- Carries compressed air between a turbocharged diesel and its charge-air cooler. One pattern serves the hot and the cold side.
- Datum: centre of the first end, with x along the pipe and z up.
- First end: at 0, 0, 0, facing a 70 mm stub that ends at x = -30.
- Second end: at x = 680, z = -215, pointing down at a 70 mm stub that ends at z = -245.
- A rubber hose of 69.6 mm bore bridges each gap, laps 35 mm over the pipe and is clamped there. The hoses take the engine's rocking.
- A steel hoop of 70.1 mm bore is welded round each end, 7 mm in, to hold the hose.
- Air at 2 bar, up to about 200 °C on the hot side.
- Quantity: 1,000 a year.

Two ends at right angles in one plane need a single bend, so this is one piece of steel tube, bent once and painted against heat. It has no welded elbow that could leak.

The outside is 70 mm, to suit hoses and stubs. Pressure asks little of the wall: 0.2 MPa x 32.5 / 2.5 is under 3 MPa. I take 2.5 mm because the hoop is welded on, clamps squeeze the ends, and the outside of the bend thins to about 1.9 mm.

The bend's radius is 110 mm on the centre line. In the short leg of 215 mm this leaves 105 mm straight. That is one and a half diameters for the bender to grip, and three times the hose's lap. The long leg keeps 570 mm straight. Both ends are cut square.

The part in build123d (millimetres):

```python
"""Charge pipe."""

import math
from build123d import *

def tan(degrees):
    return math.tan(math.radians(degrees))


SAE_X = 1570
COMPRESSOR_X = -430
CHARGE_D = 70
CHARGE_WALL = 2.5
CHARGE_R = 110
CHARGE_START = 460
CHARGE_DROP = 215


def pipe(corners, d, wall, radius, mode=Mode.ADD):
    """A tube (wall 0: a bar) along straight runs, bent with one centre-line radius."""
    path = Wire.make_polygon(corners, close=False)
    edges, start = [], Vector(corners[0])
    for before, corner, after in zip(*[[Vector(c) for c in corners[k:]] for k in range(3)]):
        u, v = (corner - before).normalized(), (after - corner).normalized()
        half = u.get_angle(v) / 2
        a, b = corner - u * radius * tan(half), corner + v * radius * tan(half)
        edges += [Edge.make_line(start, a), Edge.make_tangent_arc(a, u, b)]
        start = b
    mouth = Plane(corners[0], z_dir=path % 0)
    section = Face(Wire.make_circle(d / 2, mouth), [Wire.make_circle(d / 2 - wall, mouth)] if wall else [])
    sweep(section, Wire([*edges, Edge.make_line(start, corners[-1])]), mode=mode)


CHARGE_RUN = SAE_X + COMPRESSOR_X - CHARGE_START
CHARGE_WAY = [(0, 0, 0), (CHARGE_RUN, 0, 0), (CHARGE_RUN, 0, -CHARGE_DROP)]

with BuildPart() as p:
    pipe(CHARGE_WAY, CHARGE_D, CHARGE_WALL, CHARGE_R)

result = p.part
```
